- Body of a robot's right forearm: houses the hand's servos and carries the wrist.
- Datum: middle of its top face; +x to the thumb's side, z up.
- Above: a shaft's flange, Ø53, bore 18 with the hand's leads in it, four M3 screws on Ø43, 7 N m peak. Fixed stops on both x sides at radius 31 to 39, with faces at y = 6, from z = 7 up, must limit the turn just past ±90°.
- Wrist axis along x at z = −163, ±55°: Ø6 screws in 6 × 13 × 5 bearings; the hand's lugs end at x = ±26.5.
- Wrist servo 28.5 × 46.5 × 34, output along x at z = −100.4. Its 9 mm belt runs from x = −17 to −26 and pulls 350 N at stall; the servo must go in sideways. Beyond the belt, from x = −28.5 to −33.5, a post carries the pinion's free end; a wedge of 47 × 18 × 8 under servo and post lifts both to tighten the belt.
- Two servo racks, from |y| = 14.4 outward, with flanges that sit at |y| = 20.2, screws at x = ±39.8, z = −31 and −121.
- 32 tendon housings leave below as a 14.4 × 7.2 bundle.
- Fan 40 × 6 on the +x wall at z = −97; board 72 × 34 on y = 2, screws at x = ±31, z = −33. Covers snap on in front and behind, with catches in the side walls at z = −45 and −68.
- Section at most 100 × 115; 4 a year.

Nearly everything here is hollow space with seats in it, so the tower is one PA12 powder print, 92 × 104 mm with 3 mm walls. Only the two wrist bearings' seats are bored afterwards.

Front and back are open over 106 mm of height for the racks, which screw to posts in the corners. Between them lies a cradle for the wrist servo. It is open behind, so the servo can be pushed sideways into the endless belt. A cross beam, 12 mm high and 38 mm deep, takes the belt's pull, with a slot through which the belt passes.

Two ears reach down to the wrist axis. Each is 7 mm thick and keeps a 1 mm lip inside the bearing. Between them a 26 × 11 mm slot lets the tendon housings out.

On top, a 17.8 mm spigot centres the tower in the shaft, and an 8 mm wide lug meets the stops. The fan blows through rings cut in the wall.

The model, in CadQuery:

```python
"""Right tower. The origin lies on the forearm's axis, 460 above the middle of the top face, which is thus at z = -460.
The left tower is drawn first, with x the other way round, and mirrored at the end."""

import math
import cadquery as cq

ELBOW_Z, ROLL_R = -302, 35
FOREARM_Z = ELBOW_Z - 2 * ROLL_R
WRIST_Z = -623
TAP_PILOT = 2.3
INSERT = {3: 4, 4: 5}  # holes for heat-set inserts
PRINT_PLAY = 0.2
LEAD_IN = 0.4
PRESS = 0.09
BEARINGS = {"686": (6, 13, 5)}
LARGE_SERVO = (11.25, 35.25, 28.5, 34)
DRUM_TOP_Z = -447
TOWER_TOP_Z = -460
BASE_FLOOR = DRUM_TOP_Z + 2 - FOREARM_Z
TWIST_BORE = 18
TWIST_BOLTS = (43, 4)
TWIST_STOP = (31, 39)
TWIST_LUG_W = 8
TOWER_W, TOWER_D, TOWER_R, TOWER_WALL, TOWER_SIDE = 92, 104, 26, 3, 24
BAY_TOP, BAY_BOTTOM, NOSE_Z = -484, -590, -618
TOWER_INSIDE, SERVO_PLAY, TENDON_SLOT = TOWER_W / 2 - TOWER_WALL, 0.15, (26, 11)
TOWER_SECTIONS = [(TOWER_TOP_Z, 91, 91, 45, -7), (-473, 91.8, 101, 31, -2), (BAY_TOP + 2, TOWER_W, TOWER_D, TOWER_R, 0), (BAY_BOTTOM - 2, TOWER_W, TOWER_D, TOWER_R, 1),
                  (-598, 89, 97, 25, 1.5), (-603, 82, 82, 22, 2), (NOSE_Z, 58, 18, 6, 2.5)]
RACK_Y = 14.4
RACK_FLANGE_Y = 20.2
RACK_SCREWS = [(x, z) for x in (-39.8, 39.8) for z in (-491, -581)]
CATCH_Z = (-505, -528)
SIDE_HOLES, SIDE_RECESSES, LAMP_HOLE = [(-12, -587), (12, -587)], [(10.5, -490), (-8.5, -500)], (-11, -515)  # on the fan's side, as y, z
GRILLE_RINGS, GRILLE_BAR = [(19.5, 16.5), (15, 11.5)], 1.6
BELT_X = 17
BELT_W = 9
BELT_SPAN = 62.65
WRIST_SERVO_AT, FAN_Z, FAN_SIZE = (11.5, WRIST_Z + BELT_SPAN), -557, (40, 6)
POST_X = 28.5
POST_T = 5
POST_TOP = 14
WEDGE_L = 18
WEDGE_H = 8
WEDGE_SLOPE = 1 / 8
WEDGE_SCREW = (10, -577.5)
WEDGE_X = (2 * WEDGE_SCREW[0] - POST_X - POST_T, POST_X + POST_T)
SERVO_DROP = 5
BEAM_Y, BEAM_Z = 19, (-596, -584)
EAR_X, EAR_R, EAR_LIP = (29, 36), 10, 1
EAR_SIDE = [(4 - TOWER_SIDE, BAY_BOTTOM - 3), (TOWER_SIDE - 4, BAY_BOTTOM - 3), (EAR_R - 1, WRIST_Z - EAR_R), (1 - EAR_R, WRIST_Z - EAR_R)]
EAR_FRONT = [(TOWER_W / 2 - 0.5, BAY_BOTTOM), (TOWER_W / 2 - 0.5, BAY_BOTTOM - 4), (EAR_X[1], WRIST_Z + 9), (EAR_X[1], WRIST_Z - 12)]
HAND_BOARD_Y = 2
HAND_BOARD_Z = -503
HAND_BOARD_HOLES = [(-31, 10), (31, 10)]
PALM_LUG_X = 13
PALM_LUG_R = 8


def block(x0, x1, y0, y1, z0, z1):
    size = (abs(x1 - x0), abs(y1 - y0), abs(z1 - z0))
    return cq.Workplane("XY").box(*size, centered=False).translate((min(x0, x1), min(y0, y1), min(z0, z1)))


def rounded_rectangle(z, w, d, r):
    """A closed outline with rounded corners at height z."""
    x, y, k = w / 2, d / 2, r * (1 - math.sqrt(0.5))
    return (
        cq.Workplane("XY", origin=(0, 0, z))
        .moveTo(-x, r - y)
        .threePointArc((k - x, k - y), (r - x, -y))
        .lineTo(x - r, -y)
        .threePointArc((x - k, k - y), (x, r - y))
        .lineTo(x, y - r)
        .threePointArc((x - k, y - k), (x - r, y))
        .lineTo(r - x, y)
        .threePointArc((k - x, y - k), (-x, y - r))
        .close()
        .val()
    )


def tower_body(sections):
    return cq.Workplane(obj=cq.Solid.makeLoft([rounded_rectangle(*row) for row in sections], True))


def wedge_side(play=0):
    """The belt wedge from +x; with play, the room that it slides in."""
    top, half = WRIST_SERVO_AT[1] - LARGE_SERVO[0], WEDGE_L / 2 + play
    return [(-half, top), (-half, top - WEDGE_H - half * WEDGE_SLOPE), (half, top - WEDGE_H + half * WEDGE_SLOPE), (half, top)]


def servo_cradle():
    """The wall before the wrist servo and the lip behind it, the hook over the pinion's post, the wedge's seats, the beam that takes the belt's pull and the shelf above,
    and what is cut from them. Behind servo and post it is open, so that each can be pushed sideways into the belt; lugs on the racks then close it."""
    (near, far, _, depth), (face, z), side, half = LARGE_SERVO, WRIST_SERVO_AT, TOWER_INSIDE + 1, RACK_Y - PRINT_PLAY
    back, top, inner, outer, roof = face - depth, z + far + 0.8, POST_X - PRINT_PLAY, POST_X + POST_T + PRINT_PLAY, z + POST_TOP + 1
    hook = [(inner - 2.3, z + 10.5), (inner, z + 10.5), (inner, roof), (side, roof), (side, roof + 3), (inner - 2.3, roof + 3)]
    guide = [
        cq.Workplane("XZ", origin=(0, 9, 0)).polyline(hook).close().extrude(18),
        block(inner, outer + 3, -half, half, BEAM_Z[1], z - near - 4),
    ]
    walls = [
        block(WEDGE_X[0], face + 3.2, -half, half, BEAM_Z[1], top + 2),
        block(back - 3.2, back, -half, half, z + far - SERVO_DROP + 0.5, top + 2),
    ]
    shelf = block(-side, side, -half, half, top, top + 2.5)
    beam = block(0.5 - side, side - 0.5, -BEAM_Y, BEAM_Y, *BEAM_Z)
    pocket = [
        block(back - SERVO_PLAY, face + SERVO_PLAY, -20, 20, z - near - 1, top),
        cq.Workplane("YZ", origin=(back, 0, 0)).polyline(wedge_side(6)).close().extrude(outer - back),
    ]
    horn_slot = block(face, face + 4, -20, 11, z - near - 1, z + near)
    belt_slot = block(BELT_X - 1, BELT_X + BELT_W + 1, -14.5, 14.5, *BEAM_Z).edges("|Z").fillet(1)
    lead_ways = [block(x - 6, x + 6, -19, 9, top - 1, top + 3).edges("|Z").fillet(3) for x in (-33, 31)]  # open in front, where the leads are laid in
    return [*walls, shelf, beam, *guide], [*pocket, horn_slot, belt_slot, *lead_ways]


def make_left_tower():
    side, (ear_in, ear_out) = TOWER_INSIDE, EAR_X
    fan_top = FAN_Z + FAN_SIZE[0] / 2 + PRINT_PLAY
    room = [(z + lift, w - 2 * TOWER_WALL, d - 2 * TOWER_WALL, r - TOWER_WALL) for z, w, d, r, lift in TOWER_SECTIONS]

    ear_front = EAR_FRONT + [(-x, z) for x, z in EAR_FRONT[::-1]]
    ear = (
        cq.Workplane("YZ", origin=(ear_in, 0, 0))
        .polyline(EAR_SIDE)
        .close()
        .extrude(50 - ear_in)
        .edges("|X and <Z")
        .fillet(EAR_R - 2)
        .intersect(cq.Workplane("XZ", origin=(0, 30, 0)).polyline(ear_front).close().extrude(60))
    )
    tower = tower_body([row[:4] for row in TOWER_SECTIONS]).union(ear).union(ear.mirror("YZ"))

    # hollow, with a bay on each side
    tower = tower.cut(tower_body(room))
    for way in (1, -1):
        tower = tower.cut(block(-50, 50, way * TOWER_SIDE, way * 60, BAY_BOTTOM, BAY_TOP))

    # posts for the racks
    for x, z in RACK_SCREWS:
        tower = tower.union(block(x - math.copysign(3, x), math.copysign(side + 1, x), -RACK_FLANGE_Y, RACK_FLANGE_Y, z - 3.8, z + 3.8))
    # and the board
    for x, z in HAND_BOARD_HOLES:
        tower = tower.union(block(math.copysign(26, x), math.copysign(side + 1, x), HAND_BOARD_Y, HAND_BOARD_Y + 8, HAND_BOARD_Z + z - 4, HAND_BOARD_Z + z + 4))
    # fan rail
    tower = tower.union(block(-side - 1, FAN_SIZE[1] - side, -RACK_FLANGE_Y, RACK_FLANGE_Y, fan_top, fan_top + 2))

    cradle, cradle_cuts = servo_cradle()
    for piece in cradle:
        tower = tower.union(piece)
    for piece in cradle_cuts:
        tower = tower.cut(piece)

    top = cq.Workplane("XY", origin=(0, 0, TOWER_TOP_Z))
    # spigot in the twist shaft
    tower = tower.union(top.circle((TWIST_BORE - PRINT_PLAY) / 2).extrude(3))
    # lug for the stops
    tower = tower.union(block(-TWIST_LUG_W / 2, TWIST_LUG_W / 2, -TWIST_STOP[1], -TWIST_STOP[0], TOWER_TOP_Z, FOREARM_Z + BASE_FLOOR - 1))
    tower = tower.cut(cq.Workplane("XY", origin=(0, 0, TOWER_TOP_Z - 8)).circle(13 / 2).extrude(11))
    tower = tower.cut(top.polarArray(TWIST_BOLTS[0] / 2, 45, 360, TWIST_BOLTS[1]).circle(INSERT[3] / 2).extrude(-7))

    tower = tower.cut(
        cq.Workplane("XZ", origin=(0, RACK_FLANGE_Y, 0)).pushPoints(RACK_SCREWS).circle(TAP_PILOT / 2).extrude(2 * RACK_FLANGE_Y)
    )
    tower = tower.cut(
        cq.Workplane("XZ", origin=(0, HAND_BOARD_Y + 8, HAND_BOARD_Z)).pushPoints(HAND_BOARD_HOLES).circle(TAP_PILOT / 2).extrude(8)
    )
    # for the covers' catches
    for z in CATCH_Z:
        for way in (1, -1):
            for end in (1, -1):
                tower = tower.cut(block(end * side, end * 50, way * 14.5, way * 18.5, z - 4.3, z + 4.3))

    # fan grille
    grille = cq.Sketch()
    for outer, inner in GRILLE_RINGS:
        grille = grille.circle(outer).circle(inner, mode="s")
    grille = grille.rect(42, GRILLE_BAR, mode="s").rect(GRILLE_BAR, 42, mode="s")
    tower = tower.cut(cq.Workplane("YZ", origin=(-TOWER_W / 2, 0, FAN_Z)).placeSketch(grille).extrude(TOWER_WALL))

    outside = cq.Workplane("YZ", origin=(-50, 0, 0))
    tower = tower.cut(outside.pushPoints(SIDE_HOLES).circle(5.5 / 2).extrude(52.5 - TOWER_W / 2))
    tower = tower.cut(outside.pushPoints(SIDE_HOLES).circle(TAP_PILOT / 2).extrude(57 - TOWER_W / 2))
    tower = tower.cut(outside.pushPoints([LAMP_HOLE]).circle(3.5 / 2).extrude(50 - side))
    for y, z in SIDE_RECESSES:
        tower = tower.cut(block(-50, 1.5 - TOWER_W / 2, y - 4.5, y + 4.5, z - 4, z + 4).edges("|X").fillet(1))

    # ways for the tendons and the belt
    slot_x, slot_y = TENDON_SLOT[0] / 2, TENDON_SLOT[1] / 2
    tower = tower.cut(block(-slot_x, slot_x, -slot_y, slot_y, NOSE_Z - 1, NOSE_Z + 4).edges("|Z").fillet(2))
    tower = tower.cut(block(BELT_X - 1, ear_in, -17, 17, WRIST_Z, NOSE_Z + 13))

    # room for the palm's lug, and the bearing's seat with its lead-in
    lug_r, bore_r, seat_r = PALM_LUG_R + 0.75, 10.5 / 2, (BEARINGS["686"][1] - PRESS) / 2
    wrist = (
        cq.Workplane("XZ", origin=(0, 0, WRIST_Z))
        .polyline([
            (0, 0),
            (0, bore_r),
            (PALM_LUG_X - 0.5, bore_r),
            (PALM_LUG_X - 0.5, lug_r),
            (ear_in, lug_r),
            (ear_in, bore_r),
            (ear_in + EAR_LIP, bore_r),
            (ear_in + EAR_LIP, seat_r),
            (ear_out - LEAD_IN, seat_r),
            (ear_out, seat_r + LEAD_IN),
            (50, seat_r + LEAD_IN),
            (50, 0),
        ])
        .close()
        .revolve(360, (0, 0), (1, 0))
    )
    return tower.cut(wrist).cut(wrist.mirror("YZ"))


def make_right_tower():
    return make_left_tower().mirror("YZ")


result = make_right_tower()
```
